Four leads climb the back of a robot's spine and must be held in a row, 42 mm off its rear face. Seen from a middle line, with x across the spine, they lie at x = -22, -11, 0 and 18 mm, with diameters of 5, 4, 5 and 6 mm. The spine offers two M5 threads at x = ±20 mm. The holder carries the leads' own weight, less than 10 N, through driving vibration. A technician must be able to press a lead in or pull it out from behind without tools, and to reach the M5 screws with the leads removed. The air is dry; 120 holders a year.

I make a small shelf on a foot, with a notch for each lead in its outer edge. Printed in PA12, the four different notches need no tooling.

Each notch is a round seat 0.2 mm wider than its lead, behind a tapered mouth. The throat is 0.3 to 0.4 mm narrower than the lead, so the lead snaps in and stays. It is the lead's soft jacket that gives; the short, thick lands beside the throat hardly move.

The notches alone would not carry the leads' weight: with 0.2 mm of play, a lead can slide down through its seat. So each lead has a cable tie, 2.5 mm wide, drawn tight round it alone, and the tie rests on the shelf's upper face. Its strap is about 1 mm thick, far more than the 0.1 mm gap round the lead, so it can't follow the lead into the seat. The tie's head points to the rear, clear of the next lead. The tie comes out with its lead.

The foot is 60 × 28 × 3 mm. The shelf is 8 mm thick and starts 7 mm below the screws, clear of their heads. A window of 48 × 26 mm takes out its middle and leaves two 6 mm rails. With 10 N at the notches, the rails' roots see 10 × 36 / 128 = 3 MPa.

The part in CadQuery (millimetres):

```python
"""Harness clip. The leads are pushed into its comb from behind, and it carries their weight by a cable tie on each. Origin on the spine, between its screws; y points down, z to the rear."""

import math

import cadquery as cq

CLEAR = {2: 2.4, 2.5: 2.9, 3: 3.4, 4: 4.5, 5: 5.5, 6: 6.6, 8: 9}  # ISO 273 medium
SPINE = (80, 40)
SLOT_X = 20
CLIP_FOOT = (60, 28, 3)
CLIP_COMB = (7, 8)
HARNESS_Y = 62
HARNESS = {"network": (-22, 5), "vision": (-11, 4), "stop": (0, 5), "arms": (18, 6)}  # x and diameter of each lead on the spine


(width, height, t), (offset, thick), reach = CLIP_FOOT, CLIP_COMB, HARNESS_Y - SPINE[1] / 2

foot = (
    cq.Workplane("XY")
    .center(0, offset + thick - height / 2 + 3)
    .rect(width, height)
    .extrude(t)
    .edges("|Z")
    .fillet(3)
    .faces(">Z")
    .workplane(origin=(0, 0, 0))
    .pushPoints([(SLOT_X, 0), (-SLOT_X, 0)])
    .hole(CLEAR[5])
)

comb = (
    cq.Workplane("XZ", origin=(0, offset, 0))
    .center(0, (reach + 5) / 2)
    .rect(width, reach + 5)
    .extrude(-thick)
)
window = (
    cq.Workplane("XZ", origin=(0, offset, 0))
    .center(0, reach / 2 - 2)
    .rect(width - 12, reach - 16)
    .extrude(-thick)
    .edges("|Y")
    .fillet(5)
)
comb = comb.cut(window)

for x, d in HARNESS.values():
    seat = cq.Workplane("XZ", origin=(x, offset, reach))
    mouth = (d + 1) / 2
    throat = mouth - 5 / math.tan(math.radians(80))
    comb = comb.cut(seat.circle(d / 2 + 0.1).extrude(-thick))
    comb = comb.cut(
        seat.polyline([(-throat, 0), (throat, 0), (mouth, 5), (-mouth, 5)])
        .close()
        .extrude(-thick)
    )

result = foot.union(comb)
```
